A drum 35 mm across in a pool cleaner is stepped round 15 degrees at a time, 500 times a minute, and something must keep it from slipping back. Its nylon rim, which grows 2% in the water, has 24 saw teeth, 1 mm deep, and the stop acts at 8 degrees below the horizontal on one side. Measured from the drum's axis, toward that side and down, the housing offers a seat 32.5 mm down with a tapered pocket 3.5 by 5 mm and 11.8 mm deep, from 15.3 to 18.7 mm out, and a slot through the floor from 11.2 to 13.1 mm out with a ledge 45.8 mm down. The drum pushes back with up to 2.6 N; the place is under sandy water, and the yearly need is 30,000.

A springy leaf does the work of a pawl, a pivot and a spring. I mould it in acetal, which springs well, stands water and runs well on nylon.

The leaf is 1.3 mm thick, 5 mm wide and about 28 mm long. It is moulded 0.45 mm into the tooth roots, so it always presses, and each tooth pushes it 1 mm further. The soaked drum adds 0.35 mm. Bent 1.8 mm, it sees 1.5 × 2,700 × 1.3 × 1.8 / 28² = 12 MPa, which by itself suits millions of beats. But sharp corners where the leaf meets the head would about double this to 24 MPa and leave little in hand against fatigue. So I round both to 0.6 mm, nearly half the leaf's thickness, which adds only about a fifth: 12 × 1.2 = 14 MPa, and that still suits millions of beats. As a free-standing column it buckles at about 8 N, three times the load.

A tapered foot fills the pocket and takes the bending. A hook 1.1 mm thick passes through the slot and snaps 0.6 mm under the ledge, so no screw is needed. Leaf, head and hook have one outline, so the piece lies flat in a simple mould.

The part in FreeCAD (millimetres):

```python
"""Ratchet finger. A leaf on a foot with a snap hook, drawn as moulded: the drum's teeth push its tip aside, and it drops in under each.
The drum's axis runs along y through x = -10, z = 62; the leaf stands on its -x side, and z points up."""

import math
import FreeCAD as App
import Part
from FreeCAD import Vector

FINE_DRAFT = 0.6  # degrees, on the foot
SOLE_Z, SOLE_T = 11.8, 2.7
FLOOR_Z = SOLE_Z + SOLE_T  # underside of the housing
DECK_Z = FLOOR_Z + 3  # top of the housing's floor
OSC_X = -10
OSC_Z = 62
RATCHET_R = 17.5
RATCHET_DEPTH = 1
CATCH_AT, CATCH_LEAF, CATCH_FOOT, CATCH_Y = 172, 1.3, (3.4, 12), (35.4, 40.4)  # the ratchet finger
CATCH_HEAD, HOOK_T, HOOK_BARB, HOOK_Z = 2, 1.1, 0.6, FLOOR_Z + 1.7  # its hook snaps into the housing's floor
CATCH_PRELOAD = 0.45
CATCH_ROOT_R = 0.6  # in both corners between leaf and head, against fatigue


def tan(degrees):
    return math.tan(math.radians(degrees))


def tapered(x, y, z, draft=FINE_DRAFT):
    """A block between two x, two y and two z that narrows from the first z toward the second."""
    k = abs(z[1] - z[0]) * tan(draft)
    x, y = sorted(x), sorted(y)
    wires = []
    for h, d in zip(z, (0, k)):
        corners = [Vector(x[0] + d, y[0] + d, h), Vector(x[1] - d, y[0] + d, h), Vector(x[1] - d, y[1] - d, h), Vector(x[0] + d, y[1] - d, h)]
        wires.append(Part.makePolygon(corners + corners[:1]))
    return Part.makeLoft(wires, True, True)


CATCH_X = OSC_X + (RATCHET_R - RATCHET_DEPTH) * math.cos(math.radians(CATCH_AT))
CATCH_BACK_X, CATCH_Z, HOOK_X = CATCH_X - (CATCH_LEAF + CATCH_FOOT[0]) / 2, DECK_Z + CATCH_FOOT[1], CATCH_X + 4

catch_foot = tapered((CATCH_BACK_X, CATCH_BACK_X + CATCH_FOOT[0]), CATCH_Y, (CATCH_Z, DECK_Z + 0.5))

x, root = (CATCH_X + CATCH_PRELOAD, CATCH_X + CATCH_PRELOAD - CATCH_LEAF), CATCH_Z + CATCH_HEAD
tip = [OSC_Z - 0.1 + (OSC_X - v) * tan(CATCH_AT) for v in x]
out, catch, back = HOOK_X + HOOK_T, HOOK_Z - 0.1, CATCH_BACK_X - 0.8
outline = [(CATCH_X, root), (x[0], tip[0]), (x[1], tip[1]), (CATCH_X - CATCH_LEAF, root), (back, root), (back, CATCH_Z), (HOOK_X, CATCH_Z), (HOOK_X, FLOOR_Z + 0.1),
           (out - 0.3, FLOOR_Z + 0.1), (out + HOOK_BARB, catch - 0.3), (out + HOOK_BARB, catch), (out, catch), (out, root)]
points = [Vector(px, CATCH_Y[0], pz) for px, pz in outline]
finger = Part.Face(Part.makePolygon(points + points[:1])).extrude(Vector(0, CATCH_Y[1] - CATCH_Y[0], 0))

# of the four edges across the head's top, the middle two are the leaf's roots
roots = [e for e in finger.Edges
         if abs(e.CenterOfMass.z - root) < 0.01
         and min(abs(e.CenterOfMass.x - CATCH_X), abs(e.CenterOfMass.x - CATCH_X + CATCH_LEAF)) < 0.01]
finger = finger.makeFillet(CATCH_ROOT_R, roots)

result = finger.fuse(catch_foot)
Part.show(result)
```
